Both ends of a pool cleaner's motor can are closed by this cap, 40,000 a year. It carries a bearing, keeps water out at 1.8 m and guards the propeller.

Datum: the can's end face on the shaft axis, outward positive.

- The can's mouth narrows from 65.4 to 63.8 mm at −2.2, runs straight to −5.3, then steps to a 60.2 mm bore. O-ring: 59 × 2.5.
- Four 2.9 mm screws, 18.5 mm above and below the axis, 33.3 to the sides.
- Ball bearing 22 × 7 from −6.5 to +0.5, pressed inward by a wave washer 0.5 mm high.
- Shaft seal 8 × 19 × 7 from +3 to +10.
- A duct of 58 mm bore and 61 mm outside begins at +16, and the 55 mm propeller with it. Two 2.9 mm screws hold the duct, 33 mm below the axis and 12 to each side.

All the water, 7 m³/h, enters between cap and duct. A 5.6 mm finger probe must not.

Bearing, seal and O-ring must share one axis, so one piece holds all three: a 3 mm flange with a spigot inward and a seal housing outward. PBT-GF30 keeps its size in water. The mould parts in the flange, so no parting line crosses a sealing face. Glass-filled plastic shrinks unevenly, so the bearing seat is moulded small and bored to 22.01 mm.

The O-ring sits on a 60 mm land, which leaves 1.9 mm for its 2.5 mm cord, a squeeze of 24%. The spigot goes 10 mm deep and has six small ribs that centre the cap before the ring enters, and crush if the bore is tight.

At 1.8 m the water presses the cap inward with about 57 N, on to the can's rim, so the screws are hardly loaded.

Between cap and duct stand 24 fins, 2 mm thick and 12.7 long. They leave gaps of about 5 mm, too narrow for the probe. Two posts rise to +16 for the duct's screws.

CAD program (CadQuery, mm):

```python
"""Motor cap."""

import math
import cadquery as cq

SIDES = (-1, 1)
WALL, DRAFT = 2.5, 1
ROOT_R = WALL / 2
POST_ROOT_R = 0.8
SMALL_PILOT = 2.3
SMALL_CLEAR = 3.2
SMALL_BOSS = 6.5
DUCT_X = 60
CAN_X = 44
RIM_OUT = 34.7
GLAND_R = 31.9
GLAND_DEPTH = 5.3
CAP_THICK = 3
GLAND_LEAD = 2.2
SPIGOT_R = 30
SPIGOT_LENGTH = 10
CAP_PILOT_R, CAP_RIBS, CAGE_FINS, CAGE_R, CAGE_FIN = 29.6, 6, 24, (26.5, 30.2), 2
CAP_SCREWS = [(up * 18.5, side * 33.3) for up in SIDES for side in SIDES]  # up and across from the shaft
LINER_SCREWS = [(-33, side * 12) for side in SIDES]
BEARING_SEAT = 22.01
BEARING_WIDTH = 7
WAVE_GAP = 0.5
BEARING_X = 37.5
SEAL_X = 47


def half_section(*corners):
    """r, z corners of a round piece."""
    return cq.Workplane("XZ").polyline(corners).close()


def pegs(d, z0, z1, places, draft=0.7):
    """Upright round posts or core pins: d across at z1, growing by their draft toward the root at z0."""
    height = abs(z1 - z0)
    root, way = d / 2 + height * math.tan(math.radians(draft)), cq.Vector(0, 0, math.copysign(1, z1 - z0))
    peg = cq.Solid.makeCone(root, d / 2, height, cq.Vector(0, 0, 0), way)
    return cq.Workplane("XY", origin=(0, 0, z0)).pushPoints(places).eachpoint(lambda loc: peg.moved(loc), True)


def pilots(d, mouth, floor, places):
    """Drafted holes for thread-forming screws: d across where the thread grips, 5 below the mouth."""
    return pegs(d - 2 * (abs(floor - mouth) - 5) * math.tan(math.radians(0.55)), mouth, floor, places, 0.55)


def root_circles(body, z0, z1, r0, r1):
    """Whole circles between two heights and two radii."""
    return body.edges("%CIRCLE").filter(lambda edge: edge.IsClosed() and z0 < edge.Center().z < z1 and r0 < edge.radius() < r1)


bearing, seal, posts = BEARING_X - CAN_X, SEAL_X - CAN_X, DUCT_X - CAN_X
floor = bearing + BEARING_WIDTH + WAVE_GAP

cap = (
    cq.Workplane("XY")
    .circle(RIM_OUT)
    .extrude(CAP_THICK)
    .pushPoints(CAP_SCREWS + LINER_SCREWS)
    .circle(4.5)
    .extrude(CAP_THICK)
)
spigot = half_section(
    (28, 0),
    (GLAND_R - 0.15, 0),
    (GLAND_R - 0.15, -GLAND_LEAD),
    (SPIGOT_R, -GLAND_LEAD),
    (SPIGOT_R, -GLAND_DEPTH),
    (CAP_PILOT_R, -GLAND_DEPTH - 1),
    (CAP_PILOT_R - 0.05, 0.8 - SPIGOT_LENGTH),
    (CAP_PILOT_R - 0.35, -SPIGOT_LENGTH),
    (28.15, -SPIGOT_LENGTH),
).revolve(360, (0, 0, 0), (0, 1, 0))
cap = cap.union(spigot)

rib = half_section(
    (CAP_PILOT_R - 0.5, -GLAND_DEPTH),
    (SPIGOT_R, -GLAND_DEPTH),
    (SPIGOT_R, 1.8 - SPIGOT_LENGTH),
    (CAP_PILOT_R - 0.5, -SPIGOT_LENGTH),
).extrude(0.5, both=True)
for i in range(CAP_RIBS):  # they centre the cap before the O-ring enters, and crush in a bore that is tight
    cap = cap.union(rib.rotate((0, 0, 0), (0, 0, 1), i * 360 / CAP_RIBS))

fins = (  # fins 5 apart keep a finger from the propeller
    cq.Workplane("XY", origin=(0, 0, CAP_THICK))
    .polarArray(sum(CAGE_R) / 2, 180 / CAGE_FINS, 360, CAGE_FINS)
    .rect(CAGE_R[1] - CAGE_R[0], CAGE_FIN)
    .extrude(posts - CAP_THICK - 0.3, taper=0.6)
)
cap = (
    cap.union(fins)
    .union(pegs(26.6, 0, bearing, [(0, 0)], DRAFT))
    .union(pegs(23.8, CAP_THICK, seal + 7, [(0, 0)], DRAFT))
    .union(pegs(SMALL_BOSS, CAP_THICK, posts, LINER_SCREWS))
)

cap = root_circles(cap, -0.1, CAP_THICK + 0.1, SMALL_BOSS, CAP_PILOT_R).fillet(ROOT_R)  # of the spigot and both seats
cap = root_circles(cap, 1, CAP_THICK + 0.1, 0, SMALL_BOSS).fillet(POST_ROOT_R)  # of the posts

bore = half_section(
    (0, bearing),
    (11.4, bearing),
    (BEARING_SEAT / 2, bearing + 0.5),
    (BEARING_SEAT / 2, floor),
    (8.5, floor),
    (8.5, floor + 0.5),
    (7, floor + 0.5),  # seat of a 608 and its wave washer
    (7, seal),
    (9.48, seal),
    (9.48, seal + 6.5),
    (9.9, seal + 7),
    (0, seal + 7),  # seat of a lip seal 8 x 19 x 7
).revolve(360, (0, 0, 0), (0, 1, 0))
screws = cq.Workplane("XY").pushPoints(CAP_SCREWS).circle(SMALL_CLEAR / 2).extrude(CAP_THICK)
cap = cap.cut(bore).cut(screws).cut(pilots(SMALL_PILOT, posts, CAP_THICK - 0.5, LINER_SCREWS))

result = cap
```
